The base casting of a jig saw carries the tool on the work. Distances: x back from the shoe's front edge, y from the centre line, z up from the work.

- Plastic shoe below: 149 x 74 mm, floor 2 thick, hooked over the base's ends at z 10.
- Steel saddle on top: flanges at x 70–136, y ±23.5–32.5, underside z 7.5; 3 mm rivets at x 74.5 and 131.5, y ±28. Its arch between them is reached from below.
- Chuck: 19.5 mm in diameter at x 27, lowest z 20; it swings up to 3 mm forward. It must clear at 45° tilt each way about the line z 3, also when the base has slid 2.5 mm forward to lock the tilt.
- Roller lever behind the blade: 13 mm wide, 17.8 over its rivet heads at z 12, x 30–51, its roller down to z 6.5; it must clear likewise.
- Edge-guide bar, 9 x 2, across x 9.6; M4 screws at y ±26 clamp it.
- Dust spout from behind, underside z 4.5; its wings, 33.2 wide, z 5.5–7.7, stop at x 68 and need holding down.
- Load: 100 N on a front corner.
- 100,000 yearly.

So many seats in one flat, stiff piece call for die casting, in aluminium A380. The plate is 145.6 x 70.6 mm and 8 mm thick, from z 2 to 10, and fits inside the shoe.

The front is open for 32 mm across and 53 mm back, for the blade and the view. Sloping reliefs beside it let the chuck and the roller lever through at full tilt.

Pockets cored from below keep the walls even: 2.7 mm of skin in general and 2.5 mm under the saddle. With 100 N on a front corner, a prong bends with 5,000 N·mm at 50 mm from its end. The section there has about 100 mm³, so it sees about 50 MPa.

Slides in the die form the bar's passages. Bridges above them rise to z 14.5 and give the M4 screws about 4.6 mm of thread. Two lips at z 8 hold the spout's wings down, and windows below them let the die form them without slides. Rivet holes are drilled.

The part in FreeCAD (millimetres):

```python
"""Sole."""

from math import copysign, radians, sin, tan
import FreeCAD as App
import Part
from FreeCAD import Vector

FLAT = App.Rotation()
SIDE = App.Rotation(Vector(1, 0, 0), 90)  # the upright plane through the centre line; depths run from it toward -y
DRAFT = 1.5
SHOE_L = 149
SHOE_HALF = 37
SHOE_T = 2
SOLE_TOP = 10
SOLE_FLOOR = 7.5
SADDLE_X = (73, 128)
FLANGE_X = (70, 136)
SOLE_SLIDE = 2.5
RIVET_Y, RIVET_EDGE = 28, 4.5  # the saddle's rivets stand 1.5 diameters from each edge of its flanges
FLANGE_HALF = RIVET_Y + RIVET_EDGE
RIVETS = [(x, y) for x in (FLANGE_X[0] + RIVET_EDGE, FLANGE_X[1] - RIVET_EDGE) for y in (-RIVET_Y, RIVET_Y)]
THUMB_X = 9.6
THUMB_Y = 26
BRIDGE_TOP = 14.5
BAR_W = 9
CHANNEL, CHANNEL_Z = [(50, 14.7), (68, 14.7), (68, 16.9), (92, 16.9), (SHOE_L, 17.3)], 4.5  # the dust adapter slides in from behind, until its wings meet the step
LIP_X, LIP_Y, LIP_Z = (72, 90), (13.2, 17.1), 8  # lips lie over its wings


def outline(points, plane=FLAT, offset=0):
    """A closed wire through corners (u, v) or (u, v, radius)."""
    spots = [plane.multVec(Vector(p[0], p[1], offset)) for p in points]
    edges = []
    for k, point in enumerate(points):
        at, radius = spots[k], point[2] if len(point) > 2 else 0
        back, ahead = (spots[k - 1] - at).normalize(), (spots[(k + 1) % len(spots)] - at).normalize()
        half = back.getAngle(ahead) / 2
        first = at + back * (radius / tan(half))
        if k:
            edges.append(Part.LineSegment(last, first).toShape())
        else:
            start = first
        last = first
        if radius:
            middle = at + (back + ahead).normalize() * (radius / sin(half) - radius)
            last = at + ahead * (radius / tan(half))
            edges.append(Part.Arc(first, middle, last).toShape())
    edges.append(Part.LineSegment(last, start).toShape())
    return Part.Wire(edges)


def inset(points, by):
    """The corners of an outline whose sides have moved in."""
    spots, moved = [Vector(p[0], p[1], 0) for p in points], []
    way = copysign(1, sum(a.cross(b).z for a, b in zip(spots, spots[1:] + spots[:1])))
    for k, point in enumerate(points):
        a, b = (spots[k] - spots[k - 1]).normalize(), (spots[(k + 1) % len(spots)] - spots[k]).normalize()
        at = spots[k] + Vector(0, 0, way).cross(a + b) * (by / (1 + a.dot(b)))
        moved.append((at.x, at.y, *(r - by * copysign(1, way * a.cross(b).z) for r in point[2:])))
    return moved


def taper(points, start, end, draft=1.0, plane=FLAT):
    """The outline at start, drawn to end with its sides leaning in by the draft."""
    far = inset(points, abs(end - start) * tan(radians(draft)))
    return Part.makeLoft([outline(points, plane, start), outline(far, plane, end)], True, True)


def rect(u0, u1, v0, v1, *radius):
    return [(u0, v0, *radius), (u1, v0, *radius), (u1, v1, *radius), (u0, v1, *radius)]


def mirrored(half):
    """An outline that is symmetric about its first axis, from one half of it."""
    return half + [(p[0], -p[1], *p[2:]) for p in half[::-1] if p[1]]


BAR_WAY = THUMB_X - BAR_W / 2 - 0.2, THUMB_X + BAR_W / 2 + 0.2


def sole_pockets():
    """What is cored out from below"""
    back = SHOE_L - 4.5
    plans = (([(19, 32.5), (19, 26.5), (35, 26.5), (35, 21), (55, 21), (55, 32.5)], 7.3), (rect(57.8, 67.4, 19, 32.5), 7.3), (rect(70, 136.6, 19.5, 32.5), 5),
             (rect(139.6, back, 24, 32.5), 7.3), (rect(*BAR_WAY, 19, 32.5), 4.8))
    return [taper([(x, s * y, 1) for x, y in corners], 1.9, top, 3) for corners, top in plans for s in (-1, 1)]


def bar_ways():
    """The parallel guide passes through these, and is clamped on their floor."""
    return [taper(rect(*BAR_WAY, SOLE_FLOOR, SOLE_TOP - 0.25), s * 15, s * 65, -0.6, SIDE) for s in (-1, 1)]


def lip_windows():  # under the lips
    return [taper(rect(LIP_X[0] - 0.1, LIP_X[1] + 0.1, s * (LIP_Y[0] - 0.1), s * LIP_Y[1]), LIP_Z, 1.9, -2) for s in (-1, 1)]


back, half = SHOE_L - 1.7, SHOE_HALF - 1.7
plan = mirrored([(55, 16, 3), (1.7, 16, 1), (1.7, half, 3), (back, half, 3), (back, 21, 3), (139.5, 11, 6)])
sole = (
    taper(plan, SHOE_T, SOLE_TOP, DRAFT)
    .cut(taper(mirrored(CHANNEL), CHANNEL_Z, 11, -2))
    .cut(taper(rect(FLANGE_X[0] + 1, SADDLE_X[1], -14.5, 14.5, 2), 1.9, 11, -2))
    .cut(taper(rect(*BAR_WAY, -40, 40), SOLE_FLOOR + 1, 11, -2))
    .cut(taper(rect(18.8, 52, -17.2, 17.2, 1), 6, 11, -35))  # room for chuck and lever at full bevel
)
for s in (-1, 1):
    sole = (
        sole.cut(taper(rect(FLANGE_X[0] - 0.6, FLANGE_X[1] + 0.6, s * 19.5, s * (FLANGE_HALF + 0.4), 2), SOLE_FLOOR, 11, -5))  # bed of the saddle
        .fuse(taper(rect(*LIP_X, s * LIP_Y[0], s * (LIP_Y[1] + 1)), LIP_Z, SOLE_TOP, 2))
        .fuse(taper(rect(2.9, 18.1, s * THUMB_Y - 5.5, s * THUMB_Y + 5.5, 2.4), SOLE_TOP - 0.25, BRIDGE_TOP, 12))  # bridge over the parallel guide
        .cut(Part.makeCylinder(4 / 2, 12, Vector(THUMB_X, s * THUMB_Y, 4)))
        .cut(taper(rect(20.5, 29.5 + SOLE_SLIDE, s * 12, s * 21, 1), 5.5, 11, -30))
    )
for tool in [*sole_pockets(), *lip_windows(), *bar_ways()]:
    sole = sole.cut(tool)
for x, y in RIVETS:
    sole = sole.cut(Part.makeCylinder(3.1 / 2, 5, Vector(x, y, 4)))

result = sole.removeSplitter()
Part.show(result)
```
